A glass loader's table rolls inside two steel H beams. I need the stiffener that stops each beam's section from folding under a roller.

Take the web's mid-plane as datum. The web is 12 mm thick and welded to both flanges. The flanges are 150 mm wide and 130 mm apart inside, which leaves 69 mm beside the web. On the far side a roller presses down on the lower flange with up to 11 kN, 57 mm from the datum. It rolls the whole length, thousands of times a year.

On one of the beams, guide rollers run along the upper flange's edge on your side and reach 5 mm below its underside. Nothing may stand in their way.

There are nine stations in each beam, so 1,080 pieces a year. Used indoors, in some dust.

The roller tries to fold the section with 11 kN x 57 mm = 0.63 kN m. A plate across the web, joined to both flanges, resists that in its own plane.

I use a 6 x 60 mm flat in S235, sawn to 130 mm and welded in. If one rib took the whole moment without help from the web, it would see 0.63 kN m / 3,600 mm³ = 175 MPa, still below the steel's 235 MPa yield. In service the web works with it.

At the flanges it has to. The corner snips described below leave 50 mm of rib there, or 2,500 mm³, which alone would see 252 MPa, over yield. With just 60 mm of the web's length counted in, the section has 7,900 mm³ and sees 80 MPa. A fillet of 4 mm throat on each side of the rib then sees 80 x 6 / 8 = 60 MPa, good for some 430,000 passes at fatigue class 36: decades at thousands a year.

The 60 mm depth stops 9 mm short of the flange's edge. A full-depth rib would put its weld where the guide rollers pass.

The two corners beside the web are snipped by 10 mm at 45 degrees. Left square, they would land on the weld between web and flange: a fillet of 7 mm leg would hold the rib 7 mm off the web. The outer two stay square. In the other beam the same rib is turned half round, so that its snips face the web there too. A stock flat then needs one saw stop and two snips, which still suits a piece made by the thousand.

The model, in CadQuery:

```python
"""Beam rib, about its own middle: x along the beam, y across it, z up from the lower flange.

The web's mid-plane lies at y = 36, beside the snipped corners.
"""

import cadquery as cq

BEAM_SIZE = 150
BEAM_FLANGE_H = 10
BEAM_WEB_H = BEAM_SIZE - 2 * BEAM_FLANGE_H
BEAM_RIB = (6, 60, BEAM_WEB_H)
RIB_SNIP = 10  # clears the weld between web and flange

result = (
    cq.Workplane("XY")
    .box(*BEAM_RIB, centered=(True, True, False))
    .faces(">Y")
    .edges("|X")
    .chamfer(RIB_SNIP)
)
```
